A battery curtain robot is assembled in its front shell; this part closes it from behind. It must come off for service without disturbing any wire. Sizes in mm, y backward from the joint, z up from the bottom, x from the middle.

- Front shell: at the joint its outline is 45 wide between flat sides and 110.5 high; a lip 0.8 thick and 1.2 high stands 0.95 inside the outline. Four posts end at y = -12.5, at x = ±13.5, z = 9 and 86, for 2 × 8 screws with 3.8 heads.
- Battery: two cells side by side, 18.8 across, 18.6 apart, crowns at y = 14.4, z = 13.3 to 81.3, 88 g. Two foam pads, 26 × 8 × 2, at z = 32 and 68, are to be squeezed to 1.3.
- Motor cradle: two hollow legs, bore 4.1, open at y = 14.2, x = ±16.9, z = 92.3; they need steadying.
- Wheel, 30 across, axis at z = 100.2; the cradle's flange ends at y = 14.2.
- Side hooks, 6 high and 1.8 thick, from y = 14 at z = 55.5, slide back 1.8.
- 100,000 a year.

The shell is a lid that also does three jobs inside: it clamps, presses and steadies. I mould it in ABS with 1.8 mm walls, and two side slides form the hook windows and the whole of the flat sides, which have no draft.

The screw posts end 12.5 mm in front of the joint, so tubes about 7 mm across at the root run from the back wall to meet them. Their bore narrows from 5.1 to 4.3 mm and lets the screw head down to a 1.8 mm floor, and a short 8 mm screw then does. Each tube is tied to a wall by a rib.

Four ribs cross the back in two pairs 5 mm apart, one pair behind each foam pad. They are cut back to 1.3 mm from the cells' crowns, which sets the squeeze.

Two pegs enter the cradle's legs by 3 mm, with about 0.1 mm a side. Their tips are tapered, because both must find their holes as the shell goes on. The edges of the wheel opening lean 3° for the steel that shuts there.

The model, in FreeCAD:

```python
"""Rear shell. A lid without wires: it presses the pack home, and its pegs steady the cradle's legs."""

import math
import FreeCAD as App
import Part
from FreeCAD import Vector

DRAFT = 0.7  # degrees
SHUT_OFF = 3  # degrees, on the sides of notches, where steel shuts on steel
ROOT = 0.5
PLAY = 0.15  # a side, between mouldings that slide
WIDTH, FRONT, REAR, HEIGHT = 65, 26.2, 26.8, 110.5
SIDE_CURVE = ((3.3, 4.5), (2.2, 10))  # (crown, shoulder) powers of the outline, below and above the middle
FRONT_CURVE = ((3.7, 6.2), (3.7, 6.2))
REAR_CURVE = ((2.7, 3.5), (18, 18))
FRONT_FULL = ((0.66, 0.94), (0.71, 0.97), (0.38, 0.75))  # (handle, corner) of the section at bottom, middle and top; 1 is square
REAR_FULL = ((0.69, 0.96), (0.69, 0.96), (0.92, 0.98))
END_CUT = (0.994, 0.9995)  # the outline stops short of its tips, which leaves a flat to stand on
LEVELS = (0.2, 0.4, 0.56, 0.7, 0.8, 0.87, 0.92, 0.955, 0.978, 0.991, 0.997, 0.9993, 1)  # of half the height
SIDE, WALL, RIB = 22.5, 1.8, 1
LIP, LIP_HIGH = 0.85, 1.2
CASE_SCREWS = [(s * 13.5, z) for z in (9, 86) for s in (-1, 1)]
CASE_JOINT = -12.5
CASE_FLOOR = 1.8
TUBE_D = 7.1
TUBE_BORE = 5.1
CELL_D, CELL_PITCH, PACK_Y, PACK_Z, PACK_LONG = 18.8, 18.6, 5, 13.3, 68
PAD = (26, 8, 2)
PAD_Z = (32, 68)
PAD_ROOM = 1.3
SADDLE_PITCH = 5
WHEEL_D, WHEEL_Z, WHEEL_Y, WHEEL_GAP = 30, 100.2, (-15.5, 11.4), 0.5
CRADLE_Y = (12.4, 14.2)
EARS = [(s * 16.9, -7.9) for s in (-1, 1)]  # the cradle's legs, from the wheel's axis
LEG_BORE = 4.1
PEG_DEEP = 3
RELEASE_Z = 55.5
RELEASE_TRAVEL = 1.8
BAR_HIGH = 6
HOOK_Y = (-13.2, 14)
HOOK_T = 1.8


def boss(start, end, d, spots, draft=DRAFT):
    """Round bosses or holes along y, d across at start."""
    length = abs(end - start)
    radii = [d / 2, d / 2 - length * math.tan(math.radians(draft))]
    if end < start:
        radii.reverse()
    return [Part.makeCone(radii[0], radii[1], length, Vector(x, min(start, end), z), Vector(0, 1, 0)) for x, z in spots]


def pad(start, end, us, vs, draft=DRAFT):
    """A rib or pocket along y that spans us by vs at start."""
    length = abs(end - start)
    if not draft:
        return Part.makeBox(abs(us[1] - us[0]), length, abs(vs[1] - vs[0]), Vector(min(us), min(start, end), min(vs)))
    outlines = []
    for y, inset in ((start, 0), (end, length * math.tan(math.radians(draft)))):
        left, right = min(us) + inset, max(us) - inset
        low, high = min(vs) + inset, max(vs) - inset
        corners = [Vector(x, y, z) for x, z in ((left, low), (right, low), (right, high), (left, high), (left, low))]
        outlines.append(Part.makePolygon(corners))
    return Part.makeLoft(outlines, True, True)


def midpoint(edge):
    return edge.valueAt(edge.getParameterByLength(edge.Length / 2))


def inside_corners(part):
    """The edges along which two faces meet in a sharp hollow corner."""
    hollow = []
    for edge in part.Edges:
        if edge.Degenerated:
            continue
        point = midpoint(edge)
        faces = part.ancestorsOfType(edge, Part.Face)
        a, b = [face.normalAt(*face.Surface.parameter(point)) for face in (faces[0], faces[-1])]
        # square to the corner's bisector there is material beside a hollow edge, and air beside an outer one
        if a.cross(b).Length > 0.4 and part.isInside(point + (a - b) * 0.02, 1e-6, False):
            hollow.append(edge)
    return sorted(hollow, key=lambda edge: [round(v, 2) for v in midpoint(edge)])


def about(middle, size):
    return middle - size / 2, middle + size / 2


def grown(span, by):
    return span[0] - by, span[1] + by


def plan(level, way, wall=0.0):
    """The right quarter of the pebble's section at a level (-1 to 1), as Bezier poles; way is -1 in front, 1 behind."""
    upper = level > 0

    def size(full, curve):
        crown, shoulder = curve[upper]
        return (full - wall) * (1 - abs(level * END_CUT[upper]) ** crown) ** (1 / (shoulder * (1 + 0.03 * wall)))

    a = size(WIDTH / 2, SIDE_CURVE)
    b = size(REAR, REAR_CURVE) if way > 0 else -size(FRONT, FRONT_CURVE)
    full = REAR_FULL if way > 0 else FRONT_FULL
    handle, corner = (middle + (end - middle) * level ** 6 + 0.008 * wall for middle, end in zip(full[1], full[2 * upper]))
    lean = math.tan(math.radians(DRAFT + 0.2))
    return [Vector(x, y, HEIGHT / 2 + level * (HEIGHT / 2 - wall - lean * abs(y))) for x, y in ((a, 0), (a, handle * b), (corner * a, corner * b), (handle * a, b), (0, b))]


def skin_faces(wall):
    """The pebble's surface, lofted through its sections and closed by a small roof at each end."""
    sections = []
    for level in (*(-t for t in LEVELS[::-1]), 0, *LEVELS):
        quarters = []
        for s, way in ((1, 1), (-1, 1), (-1, -1), (1, -1)):
            curve = Part.BezierCurve()
            curve.setPoles([Vector(s * p.x, p.y, p.z) for p in plan(level, way, wall)[::s * way]])
            quarters.append(curve.toShape())
        sections.append(Part.Wire(quarters))
    lofted = Part.makeLoft(sections, False, False, False, 8).Faces
    halves = {}
    for way in (-1, 1):
        faces = [face for face in lofted if face.CenterOfMass.y * way > 0]
        edges = sorted([edge for face in faces for edge in face.Edges], key=lambda edge: edge.CenterOfMass.z)
        for rim in (edges[:2], edges[-2:]):
            ends = [v.Point for edge in rim for v in edge.Vertexes if abs(v.Y) < 1e-4]
            faces.append(Part.Face(Part.Wire([*rim, Part.makeLine(ends[0], ends[1])])))
        halves[way] = faces
    return halves


def closed(faces):
    shell = Part.makeCompound(faces)
    shell.sewShape()
    solid = Part.Solid(shell)
    if not solid.isValid():
        solid.fix(1e-7, 1e-7, 1e-3)
    return solid


def skin(wall=0.0):
    """The whole pebble, or the room inside a wall."""
    halves = skin_faces(wall)
    return closed([*halves[-1], *halves[1]])


def seam_face(halves):
    edges = [edge for face in halves[-1] for edge in face.Edges if abs(edge.CenterOfMass.y) < 1e-4]
    bottom, one_side, other_side, top = sorted(edges, key=lambda edge: edge.CenterOfMass.z)
    return Part.Face(Part.Wire([bottom, one_side, top, other_side]))


def half_skin(wall=0.0):
    """Its rear half."""
    halves = skin_faces(wall)
    return closed([*halves[1], seam_face(halves)])


def hollow_half():
    """The rear half of the middle body, flat on both sides."""
    body = half_skin().common(pad(0, 30, (-SIDE, SIDE), (-5, HEIGHT + 5), 0))
    room = half_skin(WALL).common(pad(0, 30, grown((-SIDE, SIDE), -WALL), (-5, HEIGHT + 5), 0.6))
    body = body.cut(room)
    return body.makeFillet(WALL / 2, inside_corners(body))


def seam_outline(inset, high):
    """The outline of the body where the shells meet, set in and raised."""
    outline = seam_face(skin_faces(inset)).extrude(Vector(0, high, 0))
    return outline.common(pad(-5, 5, grown((-SIDE, SIDE), -inset), (-5, HEIGHT + 5), 0))


def wheel_opening():
    """Widest at the seam, so that its edges lean by the shut-off angle."""
    past, front = 2, WHEEL_Y[0] - WHEEL_GAP
    start, end = -past, CRADLE_Y[1] + WHEEL_GAP
    lean = math.tan(math.radians(SHUT_OFF))
    arches = []
    for y, inset in ((start, 0), (end, (end - start) * lean)):
        radius = WHEEL_D / 2 + WHEEL_GAP + (past - front) * lean - inset
        half = math.sqrt(radius ** 2 - inset ** 2)
        left, right = Vector(-half, y, WHEEL_Z + inset), Vector(half, y, WHEEL_Z + inset)
        arc = Part.Arc(left, Vector(0, y, WHEEL_Z + radius), right).toShape()
        arches.append(Part.Wire([arc, Part.makeLine(right, left)]))
    return Part.makeLoft(arches, True, True)


def side_window(s):
    """The window for the hook on the side s."""
    outside, inside = s * SIDE, s * (SIDE - WALL - 0.6)
    y, high = HOOK_Y[1], BAR_HIGH + 0.6
    corner = Vector(min(outside, inside), y - 0.1, RELEASE_Z - high / 2)
    return Part.makeBox(WALL + 0.6, HOOK_T + RELEASE_TRAVEL + 0.3, high, corner)


def battery_room():
    """The room for the outer cells and, between them, for the pad behind the pack."""
    cells = [Part.makeCylinder(CELL_D / 2 + PLAY, PACK_LONG, Vector(s * CELL_PITCH / 2, PACK_Y, PACK_Z)) for s in (-1, 1)]
    wide = PAD[0] + 1
    return [*cells, Part.makeBox(wide, CELL_D / 2 + PAD_ROOM, PACK_LONG, Vector(-wide / 2, PACK_Y, PACK_Z))]


LEG_SPOTS = [(x, WHEEL_Z + z) for x, z in EARS]

peg_end = CRADLE_Y[1] - PEG_DEEP
within_shell = skin(WALL / 2)  # trims ribs and bosses half way into the wall

shell = hollow_half().cut(seam_outline(LIP, LIP_HIGH + 0.2))

saddles = []
for z in PAD_Z:
    for row in about(z, SADDLE_PITCH):
        saddles.append(pad(REAR, PACK_Y + 2, grown((-SIDE, SIDE), -WALL / 2), about(row, RIB + 0.4), draft=0.55))
ribs = Part.makeCompound(saddles)
for room in battery_room():
    ribs = ribs.cut(room)

supports = boss(REAR, peg_end + 0.6, LEG_BORE + 0.15, LEG_SPOTS)
supports += boss(peg_end + 0.6, peg_end, LEG_BORE - 0.3, LEG_SPOTS, draft=30)
for x, z in LEG_SPOTS:
    supports.append(pad(REAR, CRADLE_Y[1] + 1, (x, math.copysign(SIDE - WALL / 2, x)), about(z, RIB + 0.3)))
for x, z in CASE_SCREWS[:2]:
    supports.append(pad(REAR, 2, about(x, RIB + 0.6), (0, z)))
for x, z in CASE_SCREWS[2:]:
    supports.append(pad(REAR, 2, (x, math.copysign(SIDE - WALL / 2, x)), about(z, RIB + 0.6)))
ribs = ribs.multiFuse(supports).common(within_shell)
shell = shell.fuse(ribs).removeSplitter()

# tubes for the case screws
tubes = Part.makeCompound(boss(REAR, CASE_JOINT, TUBE_D, CASE_SCREWS, draft=0.6)).common(within_shell)
shell = shell.fuse(tubes).removeSplitter()

roots = []
for edge in inside_corners(shell):
    y = midpoint(edge).y
    if y > 1.9 and abs(y - peg_end - 0.6) > 0.01:
        roots.append(edge)
shell = shell.makeFillet(ROOT, roots)

for hole in boss(REAR + 1, CASE_JOINT + CASE_FLOOR, TUBE_BORE, CASE_SCREWS, 0.6):
    shell = shell.cut(hole)
for x, z in CASE_SCREWS:
    shell = shell.cut(Part.makeCylinder(2.3 / 2, CASE_FLOOR, Vector(x, CASE_JOINT, z), Vector(0, 1, 0)))
for hole in boss(peg_end, 24, LEG_BORE - 2.1, LEG_SPOTS, 0.6):
    shell = shell.cut(hole)
shell = shell.cut(wheel_opening())
for s in (-1, 1):
    shell = shell.cut(side_window(s))

result = shell
Part.show(result)
```
